- Drive end of a wafer dryer rotor: takes torque from the drive plate and carries the cage that holds the cassette.
- Datum: spin axis and front face; x points toward the cassette's feet.
- Behind: flat drive plate up to 220 mm across, 32 mm boss, four M6 bolts on a 190 mm circle, on the x and y axes.
- In front: welded uprights, reaching out to radius 116.5 mm. The outermost can be shaped to suit.
- Two stop pins with 3.9 mm spigots at x 5.5, y ±54.5.
- Two 6 mm rods at x −28, y ±71.5, welded from behind.
- Two rods at radius 65, 29° either side of −x, each held by an M4 countersunk screw from behind. No head may touch the drive plate.
- At 2,000 rpm the uprights pull outward by up to 950 N each.
- Deionised water, 20 to 60 °C. Swing limit 270 mm; whole rotor under 3 kg.
- 200 a year.

The dish must be stiff and light, and sit flat on the drive plate after welding. A flat 6 mm plate of this diameter would weigh 2.2 kg. I spin it from 3 mm 316L, 241 mm across, with a 10 mm rim turned back around the drive plate; that weighs about 1.0 kg. The inside corner radius is 6 mm, two thicknesses, which suits spinning.

Welding pulls the dish out of flat, so the drive face is milled afterwards. It is a land from 170 to 222 mm across, 2.6 mm thick, under the bolts. Inside it the dish is 2.5 mm thick, 0.1 mm clear of the plate, so the flush screw heads cannot hold it off.

The screw holes are 5.6 mm at the front, which leaves about 0.8 mm of straight land under the countersink. The welded rods get 6.2 mm holes that open to a 9 mm groove behind for the weld.

The part in OpenSCAD (millimetres):

```openscad
// Base dish. z = 0 is the back edge of the rim; the front face is at z = 10.

$fn = 96;

OUTER_R = 120.5;
SPUN_T = 3;
SPUN_R = 3 * SPUN_T;  // outside radius of rim
DISH_H = 10;
CENTRE_D = 32;  // H7, on the boss of the dryer's drive plate
// the dryer's four-bolt drive face: PCD 190, for 1/4 inch or M6 bolts
BOLT_CIRCLE = 190;
BOLT_D = 7;
BOLTS = 4;
// the drive face, a land under the bolts that is milled after welding
FACE_R = 111;
FACE_Z = DISH_H - 2.6;
// within the land the dish is milled clear of the drive plate
RELIEF_R = 85;
RELIEF_T = 2.5;
// 0.5 clear of each wall of a cassette that is 136 across there
SIDE_X = -28;
SIDE_Y = 71.5;
// the side rods stand in the dish and are welded through from a groove behind it
SIDE_HOLE = 6.2;
GROOVE_D = 9;
// the screwed rods wear 8 mm sleeves, which clear by 1.6 a 125 mm wafer that lies 3.5 off the axis
RETAIN_R = 65;
RETAIN_ANGLE = 29;
SCREW_HEAD = 8.96;
SCREW_HOLE = 5.6;
SIDE_FEET = [for (s = [1, -1]) [SIDE_X, s * SIDE_Y]];
RETAIN_FEET = [for (s = [1, -1]) RETAIN_R * [cos(180 - s * RETAIN_ANGLE), sin(180 - s * RETAIN_ANGLE)]];
PINS = [for (s = [1, -1]) [5.5, s * 54.5]];
PIN_HOLE = 4;
eps = 0.01;

// quarter round of the rim, from its side to its top
function rim_arc(r) = [
    for (a = [0 : 3 : 90])
        [OUTER_R - SPUN_R + r * cos(a), DISH_H - SPUN_R + r * sin(a)]
];

module section() {
    difference() {
        polygon(concat([[0, 0], [OUTER_R, 0]], rim_arc(SPUN_R), [[0, DISH_H]]));
        polygon(concat(
            [[-eps, -eps], [OUTER_R - SPUN_T, -eps]],
            rim_arc(SPUN_R - SPUN_T),
            [[-eps, DISH_H - SPUN_T]]
        ));
        translate([-eps, -eps]) square([FACE_R + eps, FACE_Z + eps]);
        translate([-eps, -eps]) square([RELIEF_R + eps, DISH_H - RELIEF_T + eps]);
    }
}

module hole(d) {
    translate([0, 0, -eps]) cylinder(d = d, h = DISH_H + 2 * eps);
}

// hole with a 90 degree countersink in the back of the dish
module countersunk_hole(d, mouth) {
    hole(d);
    translate([0, 0, DISH_H - RELIEF_T - eps])
        cylinder(r1 = mouth / 2 + eps, r2 = d / 2, h = (mouth - d) / 2 + eps);
}

difference() {
    rotate_extrude($fn = 360) section();
    hole(CENTRE_D);
    for (i = [0 : BOLTS - 1])
        rotate([0, 0, i * 360 / BOLTS]) translate([BOLT_CIRCLE / 2, 0, 0]) hole(BOLT_D);
    for (p = PINS) translate(p) hole(PIN_HOLE);
    for (p = SIDE_FEET) translate(p) countersunk_hole(SIDE_HOLE, GROOVE_D);
    for (p = RETAIN_FEET) translate(p) countersunk_hole(SCREW_HOLE, SCREW_HEAD);
}
```
